Background: the main arm of a take-out robot ends in a hollow profile. This part closes it, carries the wrist below and passes air on to the customer's tool.

Datum: x forward from the kick rails' seat, v outward from the arm's datum line. The profile's end is the top face.
- Profile: x 90.5 to 114, v 23 to 67, with M4 threads at x 98 and 109, v 26.5 and 63.5.
- Wrist column: its top, x 76 to 108 and v 68 to 84, hangs 12 mm below the profile's end. M5 threads at x 84 and 100, v 76.
- Five push-in couplings, M6, 10 mm across, at x 127, v 26 to 78, reached from above and below.
- A sheet flag on the outer edge, at v 84: two M4 screws at x 92 and 110.
- The wrist can put 20 N m on it about x.
- 300 a year.

The column hangs beside the profile, not under it, so the part has to carry the wrist's moment sideways as a plate. A block of 6061-T6, 69 x 64 x 12 mm, does that. The weakest line passes the outer profile screws and a coupling, where 47 mm of width is left: 20,000 / (47 x 12² / 6) = 18 MPa.

Screws go in from both sides. The four M4 into the profile come from below, the two M5 into the column from above, and all the heads are sunk. Each set stays clear of the other part's footprint.

The couplings screw into a row of through threads in front of the profile. At 13 mm pitch there are 3 mm between them for fingers and release rings.

In the outer edge the M4 threads are 7 mm deep. The one at x 92 runs between the column's two screws.

It is milled in the vise, then the edge is tapped in a jig.

The part in CadQuery (millimetres):

```python
"""Wrist head. The brief's v runs along -y, and the top face, at the profile's end, lies at z = 130."""

import cadquery as cq

M4_PITCH, M4_CLEAR, M4_SINK = 0.7, 4.5, 8
M5_CLEAR, M5_SINK = 5.5, 9.5
G15_HEIGHT = 16
MOUNT_T = 15
MAIN_OUTER, MAIN_FACE, MAIN_WIDTH = 71, 114, 44
INNER = 23
PLATE_X0 = G15_HEIGHT
PLATE_X1 = PLATE_X0 + MOUNT_T
CHANNEL_H = 3
STAGE_X0 = PLATE_X1 - CHANNEL_H + G15_HEIGHT
STAGE_D = 32
STAGE_SIDE = 7
STAGE_X1 = STAGE_X0 + STAGE_D
SLIDE_X0 = STAGE_X1 + G15_HEIGHT
SLIDE_Z0 = 130
HEAD_T, HEAD_X0, HEAD_OUT = 12, 66, 13
HEAD_Z0 = SLIDE_Z0 - HEAD_T
COUPLING_X, COUPLING_VS = 127, [26 + 13 * k for k in range(5)]
WRIST_X = 92
COLUMN_V = (68, 84)
COLUMN_SCREWS = [(WRIST_X + side * 8, sum(COLUMN_V) / 2) for side in (-1, 1)]

HEAD_X1 = COUPLING_X + 8
HEAD_V0, HEAD_V1 = INNER - 3, MAIN_OUTER + HEAD_OUT

flag_screws = [(x, HEAD_Z0 + HEAD_T / 2) for x in (SLIDE_X0, MAIN_FACE - 4)]
head_screws = [
    (x, v)
    for x in (SLIDE_X0 + 6, MAIN_FACE - 5)
    for v in (INNER + STAGE_SIDE / 2, INNER + MAIN_WIDTH - STAGE_SIDE / 2)
]

top = cq.Workplane("XY", origin=(0, 0, SLIDE_Z0))
# Seen from below, the local y is v
bottom = cq.Workplane(cq.Plane(origin=(0, 0, HEAD_Z0), xDir=(1, 0, 0), normal=(0, 0, -1)))
flag_side = cq.Workplane("XZ", origin=(0, -HEAD_V1, 0))

result = (
    cq.Workplane("XY", origin=(HEAD_X0, -HEAD_V1, HEAD_Z0))
    .box(HEAD_X1 - HEAD_X0, HEAD_V1 - HEAD_V0, HEAD_T, centered=False)
    .edges("|Z")
    .fillet(4)
    .copyWorkplane(bottom)
    .pushPoints(head_screws)
    .cboreHole(M4_CLEAR, M4_SINK, 4.5)
    .copyWorkplane(top)
    .pushPoints([(x, -v) for x, v in COLUMN_SCREWS])
    .cboreHole(M5_CLEAR, M5_SINK, 5.5)
    .pushPoints([(COUPLING_X, -v) for v in COUPLING_VS])
    .hole(6)
    # Blind threads, drilled three pitches deeper.
    .copyWorkplane(flag_side)
    .pushPoints(flag_screws)
    .hole(4, 7)
    .pushPoints(flag_screws)
    .hole(4 - M4_PITCH, 7 + 3 * M4_PITCH)
)
```
